The gears of a hand chain hoist stand on a shield-shaped body plate, 176 by 179 mm, and need a cover against dust and fingers that also holds their outer bearings. From the sheave's axis (right, up), stay bolts stand at (±72, 46) and (0, -80), with 9.9 mm shoulders 1.5 mm proud of the plate and M8 threads beyond; two 70.9 mm gears turn about (±40, 0), reaching 43 mm from the plate; and a bearing plate, 112 x 32 x 5 mm with 14 mm bores on those axes, belongs inside with its outer face at 50 mm. The cover must keep in a 21.8 mm pin with a 19.8 mm end at (12, 62), clear a 7.6 mm pin tip at (-51, -53), show a 127 x 53 x 1 mm nameplate, and resist an estimated 170 N m of twist from the bearings. Yearly need: 3,000.

Because the gears' outer bearings hang in it, this cover is a structural part, and I draw it from 2 mm DC01 sheet. It is then trimmed and pierced, and powder-coated only once the bearing plate is welded in. The 10 mm holes, the bearing bores and the nameplate's 2.1 mm rivet holes are plugged for the coating: 0.07 mm of powder on the wall would shrink a 10 mm hole to 9.86 mm, too small for the bolts' shoulders, and a rivet hole to 1.96 mm, too small for a 2 mm rivet.

The flange follows the body plate. Its 10 mm holes fit the bolts' 9.9 mm shoulders, which place the bearings and take the twist: 170 / (3 x 0.083) = 680 N each, or 46 MPa on the hole's edge.

The bulge is 54 mm high. Its long sides slope 12 degrees to ease drawing. The ends stand almost upright, since the gears reach 75.5 mm from the middle; 1.1 mm is left there.

A recess 2 mm deep does two jobs. Its inner face is the flat seat, at 50 mm, to which the bearing plate is spot-welded, and its outer face takes the nameplate below the rim. Two 16 mm holes let a reamer reach the bearing bores, and the nameplate hides them. The 20.5 mm hole passes the large pin's end but catches its shoulder.

The part in build123d (millimetres):

```python
"""Gear cover."""

from functools import cache
from build123d import *

GAP, PLATE_T = 40, 5
FACE = GAP / 2 + PLATE_T
SHIELD = [(0, -98, 22), (86, -47, 92), (88, 60, 15), (0, 89, 80)]  # corners with their radii; the left half is alike
STAYS = [(-72, 46), (72, 46), (0, -80)]
STAY_D = 10
HOOK_PIN_AT = (12, 62)
HOOK_PIN_END = 20
TAIL_PIN_AT = (-51, -53)
JOURNAL_D = 8  # nominal size of the small pin's tip
BUSH = (12, 14, 7)
CENTRES = 40
GEAR_AXES = [(-CENTRES, 0), (CENTRES, 0)]
WHEEL_AT = 58
WHEEL_W = 10
END_PLAY = 1  # it takes up the scatter in the drawn cover's depth
SUPPORT_AT, SUPPORT_T = WHEEL_AT + WHEEL_W + END_PLAY + 1, 5
GEAR_COVER_T, BULGE_FOOT, BULGE_TOP, BULGE_H = 2, (159, 100), (156.5, 78), 54
RECESS_H = SUPPORT_AT + SUPPORT_T + GEAR_COVER_T - FACE
NAMEPLATE = (127, 53)
RIVET_GRID = (76, 45)
RIVET_D = 2


def rounded(corners):
    """An outline from (x, y, radius) corners."""
    with BuildSketch() as outline:
        Polygon(*[c[:2] for c in corners], align=None)
        for x, y, radius in corners:
            if radius:
                fillet(outline.vertices().sort_by_distance((x, y, 0))[0], radius)
    return outline.sketch


def mirrored(half):
    return half + [(-x, y, radius) for x, y, radius in half[::-1] if x]


def shield(inset=0):
    with BuildSketch() as outline:
        add(rounded(mirrored(SHIELD)))
        if inset:
            offset(amount=-inset)
    return outline.sketch


@cache
def bulge(wall):
    """The gear cover's outer form on a slab, or the form that lies a wall's thickness inside it."""
    with BuildPart() as form:
        for (length, width), z in ((BULGE_FOOT, GEAR_COVER_T), (BULGE_TOP, BULGE_H)):
            with BuildSketch(Plane.XY.offset(z - wall)):
                SlotOverall(length - 1.9 * wall, width - 1.6 * wall)
        loft(ruled=True)
        fillet(form.edges().group_by(Axis.Z)[-1], 8 - wall)
        with BuildSketch(Plane.XY.offset(GEAR_COVER_T - wall)):
            Rectangle(320, 320)
        extrude(amount=-20)
        fillet(form.faces().filter_by(Plane.XY).sort_by(Axis.Z)[1].inner_wires()[0].edges(), 4 + wall)
        with BuildSketch(Plane.XY.offset(RECESS_H - wall)):
            SlotOverall(NAMEPLATE[0] + 2 + 0.8 * wall, NAMEPLATE[1] + 2 + 0.8 * wall)
        extrude(amount=4, taper=-45, mode=Mode.SUBTRACT)
        floor, rim = form.faces().filter_by(Plane.XY).sort_by(Axis.Z)[-2:]
        fillet(floor.edges() + rim.inner_wires()[0].edges(), 3)
    return form.part


GEAR_COVER_HOLES = [(HOOK_PIN_END + 0.5, [HOOK_PIN_AT]), (JOURNAL_D + 2, [TAIL_PIN_AT]), (BUSH[1] + 2, GEAR_AXES)]  # the last lie under the nameplate
RIVETS = [(x * RIVET_GRID[0] / 2, y * RIVET_GRID[1] / 2) for x in (-1, 1) for y in (-1, 1)]

with BuildPart() as cover:
    add(bulge(0))
    add(bulge(GEAR_COVER_T), mode=Mode.SUBTRACT)
    extrude(shield(), BULGE_H + 1, both=True, mode=Mode.INTERSECT)
    for d, places in GEAR_COVER_HOLES + [(STAY_D, STAYS), (RIVET_D + 0.1, RIVETS)]:
        with Locations(places):
            Hole(d / 2)

result = cover.part
```
